- Holds a welding torch off to one side of a robot's collision sensor.
- Datum: centre of the sensor's end face, z away from the sensor, x toward the torch.
- Sensor: 56 mm face with four M5 threads on a 26 mm square.
- Torch: its axis passes through x = 129, z = 53 and leans 25° back toward the sensor's axis as it goes outward.
- Torch clamp: a flat face square to the torch axis at that point, with two M8 threads 34 and 52 mm from the axis, toward the sensor.
- The torch handle, 38 mm across, continues behind the clamp and must stay free.
- Load: 180 N at the torch axis, along z.
- Spatter and heat from the arc nearby.
- 1,500 a year; every piece must place the torch alike.

Two flat faces at 25° call for one bend. I cut 8 mm sheet by laser, bend it and drill the sensor holes. A milled block would waste most of its metal.

The alloy is 5052-H32, because it takes the 12 mm inside radius, 1.5 times the thickness. 6061-T6 would risk cracking there.

The arm is 44 mm wide. The weakest loaded section crosses the two outer sensor holes, where 33 mm remains. The moment is 180 × (129 − 13) = 20,900 N mm and the section modulus 33 × 8² / 6 = 352 mm³, giving 59 MPa.

The sloping part is 80 mm long and ends 5 mm short of the handle. Two 9 mm holes take the clamp's M8 bolts. Bending scatter moves the torch tip, which lies 200 mm from the bend, by 3.5 mm a degree. It differs from piece to piece, so every arm needs checking on a gauge and pressing true to 25° ± 0.2°, which keeps the tip within 0.7 mm. Tumbled edges and anodising finish it.

The part in build123d (millimetres):

```python
"""Torch arm."""

import math
from types import SimpleNamespace as Sizes
from typing import NamedTuple
from build123d import *

STOCK = 3  # on machined faces of castings
LEAD_IN = 0.5
PITCH = {3: 0.5, 4: 0.7, 5: 0.8, 6: 1, 8: 1.25, 10: 1.5, 12: 1.75, 16: 2, 20: 1.5, 25: 1.5, 32: 1.5}
CLEAR = {3: 3.4, 4: 4.5, 5: 5.5, 6: 6.6, 8: 9, 10: 11, 12: 13.5, 16: 18}  # ISO 273
TORCH_ARM = Sizes(thick=8, radius=12, flat=30, half=22, length=80, reach=104, angle=25)
CLAMP_BOLTS = (-52, -34)
WAYS = {"+X": (1, 0, 0), "-X": (-1, 0, 0), "+Y": (0, 1, 0), "-Y": (0, -1, 0), "+Z": (0, 0, 1), "-Z": (0, 0, -1)}
DOWN = (Align.CENTER, Align.CENTER, Align.MAX)
CUT = Mode.SUBTRACT


def polar(r, angle, at=(0, 0)):
    return at[0] + r * math.cos(math.radians(angle)), at[1] + r * math.sin(math.radians(angle))


def grid(dx, dy, at=(0, 0)):
    return [(at[0] + i * dx / 2, at[1] + k * dy / 2) for i, k in ((-1, -1), (1, -1), (1, 1), (-1, 1))]


def point(way, level, at=(0, 0)):
    """A point of the face square to an axis; `at` holds the other two coordinates in their order."""
    k = "XYZ".index(way[-1])
    return (*at[:k], level, *at[k:2])


def spot(way, level, at=(0, 0), turn=0):
    """A place on that face, with z out of it and x at an angle within it."""
    return Location(Plane(point(way, level, at), x_dir=point(way, 0, polar(1, turn)), z_dir=WAYS[way]))


def rounded(corners):
    """The outline of a polygon with a radius at each corner."""
    corners = [(*c, 0)[:3] for c in corners]
    if sum(a[0] * b[1] - a[1] * b[0] for a, b in zip(corners, corners[1:] + corners[:1])) < 0:
        corners.reverse()
    circles = []
    for a, (x, y, r), b in zip(corners[-1:] + corners, corners, corners[1:] + corners[:1]):
        heading = math.degrees(math.atan2(y - a[1], x - a[0]))
        turn = (math.degrees(math.atan2(b[1] - y, b[0] - x)) - heading + 180) % 360 - 180
        r = math.copysign(r, turn)
        circles.append((*polar(r / math.cos(math.radians(turn / 2)), heading + 90 + turn / 2, (x, y)), r))
    return circles


def rect(x0, x1, y0, y1, r=0):
    return rounded([(x0, y0, r), (x1, y0, r), (x1, y1, r), (x0, y1, r)])


def disc(d, at=(0, 0)):
    return [(*at, d / 2)]


def corners_of(outline):
    """Each circle with the angle of the outward normal where the band meets it, and the angle that the band turns there."""
    normals = [math.degrees(math.atan2(b[1] - a[1], b[0] - a[0]) - math.acos((a[2] - b[2]) / math.dist(a[:2], b[:2]))) for a, b in zip(outline, outline[1:] + outline[:1])]
    return [(*c, on, (off - on) % 360 if c[2] > 0 else (off - on + 180) % 360 - 180) for c, on, off in zip(outline, normals[-1:] + normals, normals)]


def grown(outline, by, least=1):
    if len(outline) == 1:
        return [(*outline[0][:2], outline[0][2] + by)]
    circles = []
    for x, y, r, on, turn in corners_of(outline):
        new = max(r + by, min(least, r)) if r > 0 else min(r + by, -least) if r < 0 else 0
        circles.append((*polar((r + by - new) / max(math.cos(math.radians(turn / 2)), 0.1), on + turn / 2, (x, y)), new))
    return circles


def sketch(axis, level, outline):
    plane = {"X": Plane.YZ.offset(level), "Y": Plane.XZ.offset(-level), "Z": Plane.XY.offset(level)}[axis[-1]]
    with BuildSketch(plane) as drawn:
        if len(outline) == 1:
            with Locations(outline[0][:2]):
                Circle(outline[0][2])
        else:
            arcs = [[polar(r, on + turn * f, (x, y)) for f in (0, 0.5, 1)] for x, y, r, on, turn in corners_of(outline)]
            with BuildLine():
                for arc, following in zip(arcs, arcs[1:] + arcs[:1]):
                    if math.dist(arc[0], arc[1]) > 1e-4:
                        ThreePointArc(*arc)
                    if math.dist(arc[2], following[0]) > 1e-4:
                        Line(arc[2], following[0])
            make_face()
    return drawn.sketch


def slab(axis, outline, start, end, draft=0, edge=0, mode=Mode.ADD):
    """Extrudes an outline between two levels of an axis; it narrows by the draft, and its far edge may be rounded."""
    with BuildPart() as piece:
        if draft:
            loft([sketch(axis, start, outline), sketch(axis, end, grown(outline, -abs(end - start) * math.tan(math.radians(draft))))], ruled=True)
        else:
            extrude(sketch(axis, start, outline), amount=abs(end - start), dir=point(axis, math.copysign(1, end - start)))
        if edge:
            fillet(piece.faces().sort_by(Axis((0, 0, 0), point(axis, end - start)))[-1].edges(), edge)
    add(piece.part, mode=mode)


def spun(corners, mode=Mode.ADD):
    """Revolves a half section (r, z, corner radius) about z."""
    with BuildPart() as piece:
        revolve(sketch("Y", 0, rounded(corners)), Axis.Z)
    add(piece.part, mode=mode)


class Facing(NamedTuple):
    """An open face, milled flat over (x0, x1, y0, y1)."""
    name: str
    way: str
    level: float
    area: tuple
    stock: float = STOCK + 1


class Pocket(NamedTuple):
    name: str
    way: str
    level: float
    outline: list
    depth: float


class Bore(NamedTuple):
    """A round seat. cored: the diameter that is free before; fit: finished to H7, with a lead-in."""
    name: str
    way: str
    level: float
    at: tuple
    d: float
    depth: float
    cored: float = 0
    fit: bool = False


class Drill(NamedTuple):
    """kind: drill, tap, ream, mark (pointed bottom) or sink (flat bottom). frame: where a slanted face lies."""
    name: str
    way: str
    level: float
    points: list
    d: float
    depth: float
    kind: str = "drill"
    frame: Location = Location()


def machine(features):
    """Cuts a list of features from the part that is being built."""
    for f in features:
        outward = int(f.way[0] + "1")
        if isinstance(f, Facing):
            slab(f.way, rect(*f.area), f.level, f.level + outward * f.stock, mode=CUT)
        elif isinstance(f, Pocket):
            slab(f.way, f.outline, f.level, f.level - outward * f.depth, mode=CUT)
        elif isinstance(f, Bore):
            r = f.d / 2
            with Locations(spot(f.way, f.level, f.at)):
                spun([(0, 0), (0, -f.depth), (r, -f.depth), *([(r, -LEAD_IN), (r + LEAD_IN, 0)] if f.fit else [(r, 0)])], CUT)
        else:
            with Locations(*[f.frame * spot(f.way, f.level + outward * 0.5, p) for p in f.points]):
                if f.kind == "tap":
                    r, core, end = f.d / 2, (f.d - PITCH[f.d]) / 2, -f.depth - 0.5
                    spun([(0, 0), (0, end - 2 * PITCH[f.d]), (core, end - 2 * PITCH[f.d]), (core, end), (r, end), (r, 0)], CUT)
                elif f.kind == "mark":
                    spun([(0, 0), (0, -f.depth - 0.5 - 0.3 * f.d), (f.d / 2, -f.depth - 0.5), (f.d / 2, 0)], CUT)
                else:
                    Cylinder(f.d / 2, f.depth + 0.5, align=DOWN, mode=CUT)


class Panel(NamedTuple):
    """A flat of a sheet piece. cuts: outlines cut from it; folds: (from, to, angle, panel) along its edges, counter-clockwise."""
    outline: list
    cuts: list = []
    folds: list = []


class Sheet(NamedTuple):
    thick: float
    panel: Panel
    radius: float = 0


def holes(d, points):
    return [disc(d, p) for p in points]


def fold(sheet):
    """Builds a sheet piece on z = 0. A flange's x runs along its bend from the middle, and its y away from it."""
    flats = [(sheet.panel, Location())]
    while flats:
        panel, place = flats.pop()
        with BuildPart() as flat:
            with BuildSketch():
                add(sketch("Z", 0, panel.outline))
                for cut in panel.cuts:
                    add(sketch("Z", 0, cut), mode=CUT)
            extrude(amount=sheet.thick, dir=(0, 0, 1))
            for a, b, angle, flange in panel.folds:
                edge = Pos((a[0] + b[0]) / 2, (a[1] + b[1]) / 2) * Rot(0, 0, math.degrees(math.atan2(a[1] - b[1], a[0] - b[0])))
                centre, half = sheet.thick + sheet.radius if angle > 0 else -sheet.radius, math.dist(a, b) / 2
                revolve(edge * sketch("Y", 0, rect(-half, half, 0, sheet.thick)), Axis((0, 0, centre), (angle, 0, 0)).located(edge), abs(angle))
                flats.append((flange, place * edge * Pos(0, 0, centre) * Rot(angle, 0, 0) * Pos(0, 0, -centre)))
        add(place * flat.part)


SENSOR_SCREWS = grid(26, 26)
TORCH_ARM_SHEET = Sheet(TORCH_ARM.thick, Panel(rounded([(-26, -TORCH_ARM.half, 8), (TORCH_ARM.flat, -TORCH_ARM.half), (TORCH_ARM.flat, TORCH_ARM.half), (-26, TORCH_ARM.half, 8)]), [], [
    ((TORCH_ARM.flat, -TORCH_ARM.half), (TORCH_ARM.flat, TORCH_ARM.half), TORCH_ARM.angle, Panel(
        rounded([(-TORCH_ARM.half, 0), (TORCH_ARM.half, 0), (TORCH_ARM.half, TORCH_ARM.length, 8), (-TORCH_ARM.half, TORCH_ARM.length, 8)]), holes(CLEAR[8], [(0, TORCH_ARM.reach + x) for x in CLAMP_BOLTS])))]), TORCH_ARM.radius)
TORCH_ARM_CUTS = [Drill("sensor screws", "+Z", TORCH_ARM.thick, SENSOR_SCREWS, CLEAR[5], TORCH_ARM.thick + 0.5)]
sheet = TORCH_ARM_SHEET
features = TORCH_ARM_CUTS

with BuildPart() as piece:
    fold(sheet)
    machine(features)

result = piece.part
```
